Job: end the travel of a battery pack that is slid into the robot's belly, and hold the socket that it plugs on to. Datum: the pack's underside, on its centre line.

The pack is 120 wide and 140 high and weighs 8.3 kg; allow 150 N for a hard shove. A foam pad, 80 × 20, centred 22 up, is squeezed to 4 mm between pack and stop. The belly's aluminium side walls are 143.6 apart inside.

The socket sits on the side away from the pack. Its 64 × 20 nose is centred 77 up, floats 1.5 mm each way, stands 18 beyond its flange and must enter the pack by 12. Its flange has M4 threads 42 either side of centre. Sheltered, with some condensation. 100 a year.

The nose stands out 18 mm and 12 of that goes into the pack, so stop and pad together may take 6 mm. With the pad at 4, the wall is 2 mm.

A flat 2 mm plate across 143.6 mm would flex under a shove, so I bend a channel from 5052: a web 102 mm high, with a 15 mm flange below and a 10 mm one above, both pointing away from the pack. With 150 N at mid-span the bending moment is 5.4 N m, or about 35 MPa at the lower flange's edge. That is low enough for metal softened by welding. Its ends are welded to the belly's side walls.

The opening is 67 × 23 mm, the nose plus its float all round. Two 4.5 mm holes take the socket's screws. Laser cutting places them and the opening in one go.

CAD program (CadQuery, mm):

```python
"""Battery stop, drawn where it stands in the robot: z is up, and the pack's underside is at z = 208, its centre line at x = 0.

The stop's face towards the pack is at y = -101; the pack lies on the +y side of it."""

import cadquery as cq

CLEARANCE = {3: 3.4, 4: 4.5, 5: 5.5, 6: 6.6, 8: 9}  # ISO 273 medium
LID_GAP = 2
SEAL_GAP = 4
SHEET, THIN = 2, 1.2  # thickness and inside radius of bent pieces: frame, panels
BELLY_HALF = 73
BELLY_END = 345
BATTERY_L = 440
BATTERY_Z = 208
BATTERY_BACK = BELLY_END + LID_GAP - SEAL_GAP
BATTERY_FRONT = BATTERY_BACK - BATTERY_L
STOP_FACE, STOP_TOP = BATTERY_FRONT - SEAL_GAP, 310
DOCKING_Z = 285
DOCKING_NOSE = (64, 20)
DOCKING_FLOAT = 1.5
DOCKING_SCREWS = [(-42, 0), (42, 0)]


def make_battery_stop():
    half = BELLY_HALF - THIN
    bend = 2 * SHEET  # outside radius
    part = (
        cq.Workplane("YZ", origin=(-half, 0, 0))
        .moveTo(STOP_FACE - 15, BATTERY_Z)
        .lineTo(STOP_FACE - bend, BATTERY_Z)
        .tangentArcPoint((STOP_FACE, BATTERY_Z + bend), relative=False)
        .lineTo(STOP_FACE, STOP_TOP - bend)
        .tangentArcPoint((STOP_FACE - bend, STOP_TOP), relative=False)
        .lineTo(STOP_FACE - 10, STOP_TOP)
        .lineTo(STOP_FACE - 10, STOP_TOP - SHEET)
        .lineTo(STOP_FACE - bend, STOP_TOP - SHEET)
        .tangentArcPoint((STOP_FACE - SHEET, STOP_TOP - bend), relative=False)
        .lineTo(STOP_FACE - SHEET, BATTERY_Z + bend)
        .tangentArcPoint((STOP_FACE - bend, BATTERY_Z + SHEET), relative=False)
        .lineTo(STOP_FACE - 15, BATTERY_Z + SHEET)
        .close()
        .extrude(2 * half)
    )

    face = cq.Workplane("XZ", origin=(0, STOP_FACE, DOCKING_Z))
    opening = cq.Sketch().rect(*(size + 2 * DOCKING_FLOAT for size in DOCKING_NOSE)).vertices().fillet(3)
    nose = face.placeSketch(opening).extrude(SHEET)
    screws = face.pushPoints(DOCKING_SCREWS).circle(CLEARANCE[4] / 2).extrude(SHEET)
    return part.cut(nose).cut(screws)


result = make_battery_stop()
```
